Before a dive, a hand pump draws a slight vacuum in a camera housing through a small valve. Design the valve's moving part. Suction from outside must lift it, and a light spring and the outside air must shut it. The diver also lifts it by hand to let air back in.

Datum: the flat metal seat in the valve body. Below the seat is a recess 7.4 mm wide and 1.2 mm deep, with a 4 x 1.5 O-ring. Then comes a 4 mm guide bore, from 1.2 to 5.5 mm down. The spring is 5 mm across, of 0.3 mm wire. It bears on the body 5.5 mm down, needs 15.5 mm of fitted length and pushes inwards on a 2.3 mm E-clip. Above the seat is a 10 mm bore, 2.5 mm deep, and a screwed cap comes down to 5 mm above the seat.

The cap is the first barrier. If it leaks, 1.0 MPa of sea water arrives here. 300 a year.

If the cap leaks, water presses on at most the 7.4 mm recess: 43 mm² at 1.0 MPa, or 43 N. The head must pass that to metal and not crush the O-ring. It is 8.4 mm across and overlaps the seat by 0.5 mm all round. The ring is then squeezed from 1.5 to 1.2 mm and no further.

Salt water may reach it, so it is turned from 316 stainless and passivated. The guide is 3.9 mm thick in the 4 mm bore. Two milled flats, 3 mm apart, let air pass; without them only a thin gap would remain.

Below the guide a 3 mm stem runs through the spring to a groove for the E-clip, 21 mm under the seat. On top, a 2.4 mm neck carries a 4 mm button for a fingernail. The button stands 1 mm above the body, and the cap still leaves 1.5 mm of lift.

The model, in FreeCAD:

```python
"""Valve poppet. +Z points out of the housing, and the flat metal seat is at z = 12.5.

VALVE_SEAT is the face 5.5 mm below it, where the spring bears on the body.
"""

import FreeCAD as App
import Part
from FreeCAD import Vector

VALVE_SPRING = (5, 0.3, 15.5)
VALVE_SEAT = 7
POPPET_CLIP = VALVE_SEAT - VALVE_SPRING[2]

stem = [(0, -2), (1.2, -2), (1.5, -1.7), (1.5, -0.65), (1.15, -0.65), (1.15, 0), (1.5, 0)]
profile = [
    *[(r, POPPET_CLIP + z) for r, z in stem],
    (1.5, 5), (1.95, 5.5), (1.95, 12.5), (4.2, 12.5), (4.2, 13.7),
    (1.2, 13.7), (1.2, 15), (2, 15), (2, 16), (0, 16),
]
flats = [Part.makeBox(2, 5, 7.6, Vector(x - 1, -2.5, 4.5)) for x in (2.5, -2.5)]
outline = Part.makePolygon([Vector(r, 0, z) for r, z in profile + profile[:1]])
poppet = (
    Part.Face(outline)
    .revolve(Vector(0, 0, 0), Vector(0, 0, 1), 360)
    .cut(flats)
    .removeSplitter()
)

result = poppet
Part.show(result)
```
